A cover for a road wheel's hub: it hides the axle's end and keeps grit off the retaining ring, and must come off for service. It carries no load but knocks.

All heights run outward from the wheel's inner face. The wheel's flat face is at 27 mm. In its middle is a well, 15 mm in radius, with its floor at 18 mm. In the well stand a washer 20 mm across, a retaining ring that reaches 8.1 mm from the axis, and the axle's end at 23.9 mm.

Round the cover, three raised arcs on the wheel start at a radius of 38.2 mm and end at 43.7 mm, 29.5 mm high. Between them are three gaps of 15°, 120° apart. Beyond the arcs the rubber tyre has a lip at a radius of 44 mm, its underside at 28.1 mm, undercut to 44.8 mm.

Yearly need: 6,000, two a machine.

The tyre's lip is soft, so it can be the spring, and the cap can stay rigid. That suits plain moulded ABS, which also gives a good visible face.

The cap is a disc of 38 mm radius, 0.2 mm clear of the arcs and 1.8 mm thick in the middle. A collar behind it enters the well with about 0.2 mm of play and centres it. The collar is hollow, 13.7 mm in radius inside, so it passes round washer and retaining ring, and it ends at 20 mm, short of the floor. The disc's back clears the axle by 3.1 mm. At its root the collar is 1.1 mm thick, about 60% of the disc. With an inner radius of 13 mm it would be 1.8 mm thick there, as much as the disc, and would leave a sunken ring in the visible face.

Three tabs, 6 mm wide, run out through the gaps, which also stop the cap turning. Each ends in a toe 1 mm thick that reaches a radius of 44.6 mm. It passes the lip with 0.6 mm of interference, then lies 0.1 mm under it. Disc and tabs lie flat on the wheel's face, so with plain tabs no blade would get under them, and the cap couldn't be prised off again. Each tab therefore has a notch in its back, open to one side, from 38.5 to 42.5 mm in radius, 1.5 mm deep into the tab's width and 1.2 mm high, which leaves 1.2 mm of the tab above it. With the cap turned clockwise until its tabs meet the arcs, about 4 mm is free beside each notch, and a 3 mm screwdriver can reach into the notch and lever on the arc's end.

The part in CadQuery (millimetres):

```python
"""Wheel cap."""

import cadquery as cq

WHEEL_W = 30
TRIM_R = 44
CAP_R = 38
CAP_SEAT_R = 15

WHEEL_FACE, WHEEL_SEAT, CAP_TOE = WHEEL_W - 3, 18, 1

cap = (
    cq.Workplane("XZ")
    .polyline([
        (0, WHEEL_FACE), (CAP_SEAT_R - 1.3, WHEEL_FACE), (CAP_SEAT_R - 1.15, WHEEL_SEAT + 2),
        (CAP_SEAT_R - 0.7, WHEEL_SEAT + 2), (CAP_SEAT_R - 0.28, WHEEL_SEAT + 3),
        (CAP_SEAT_R - 0.17, WHEEL_FACE), (CAP_R, WHEEL_FACE), (CAP_R - 0.03, WHEEL_FACE + 1.2),
        (CAP_R - 1.5, WHEEL_W - 0.4), (CAP_R - 8, WHEEL_W - 0.4), (CAP_R - 10, WHEEL_W - 1.2), (0, WHEEL_W - 1.2),
    ])
    .close()
    .revolve(360, (0, 0, 0), (0, 1, 0))
)

for angle in (0, 120, 240):
    face = cq.Workplane("XY", origin=(0, 0, WHEEL_FACE)).transformed(rotate=(0, 0, angle))
    cap = cap.union(face.center(TRIM_R - 4.9, 0).rect(9, 6).extrude(2.4, taper=10))
    cap = cap.union(face.center(TRIM_R - 1.4, 0).rect(4, 5).extrude(CAP_TOE))  # snaps under the tyre's lip
    cap = cap.cut(face.center(TRIM_R - 3.5, 3).rect(4, 3).extrude(1.2, taper=1))  # lets a screwdriver in from the side, to prise the cap off

result = cap
```
